In a vacuum breaker, 1200 A, and 25 kA for 3 s in a fault, must pass from a flexible copper shunt into the moving contact's stem, through a part that travels with the stem; 900 a year are needed, three a breaker. The stem is horizontal, Ø32 with upright flats 28 mm apart on its left and right, and when open its free end stands 61 mm out from a fixed wall, toward which it moves 20 mm to close. The shunt's end, 75 mm wide and 36 mm long, lies level 25 mm above the stem's axis and has two Ø9 holes 52 mm apart across the stem, for M8 bolts that pull 15 kN each. Two stainless plates, 4 mm thick, one on the shunt's end and one under the travelling part, spread the pull of the bolts' heads and nuts over the full 75 × 36 mm.

The same two bolts can press the shunt down and grip the stem, so the clamp is one block, 75 × 36 × 50 mm, with a Ø32 bore and two Ø9 holes right through from top to bottom.

A 2 mm slit opens the bore on one side only; the other side stays whole and acts as the hinge. The slit lies at one of the stem's flats, so the block closes from above and below on the round faces. These touch over about 2 × 34 × 36 = 2450 mm², or 0.5 A/mm² at 1200 A.

Along the stem, 61 – 20 = 41 mm are free when closed; 36 mm leaves 5 mm to the wall and matches the shunt's end. Above the bore, 9 mm of copper carries the shunt.

Copper ETP is chosen for its conductivity, and silver plating keeps both joints' resistance low. Bore, slit and flat faces are milled from bar, which needs no tooling.

CAD program (CadQuery, mm):

```python
"""Stem clamp."""

import cadquery as cq


def spaced(count, pitch, middle=0):
    return [middle + (k - (count - 1) / 2) * pitch for k in range(count)]


CLEAR = {4: 4.5, 5: 5.5, 6: 6.6, 8: 9, 10: 11, 12: 13.5, 16: 17.5}
STEM_D = 32
CLAMP_SIZE = (75, 36, 50)
CLAMP_GAP = 2
CLAMP_BOLTS = spaced(2, 52)

gap = cq.Workplane("XY").box(*CLAMP_SIZE[:2], CLAMP_GAP, centered=(False, True, True))

piece = (
    cq.Workplane("XY")
    .box(*CLAMP_SIZE)
    .edges("|Z")
    .fillet(5)
    .faces("<Y")
    .workplane(origin=(0, 0, 0))
    .hole(STEM_D)
    .cut(gap)
    .faces(">Z")
    .workplane(origin=(0, 0, 0))
    .pushPoints([(x, 0) for x in CLAMP_BOLTS])
    .hole(CLEAR[8])
)

result = piece
```
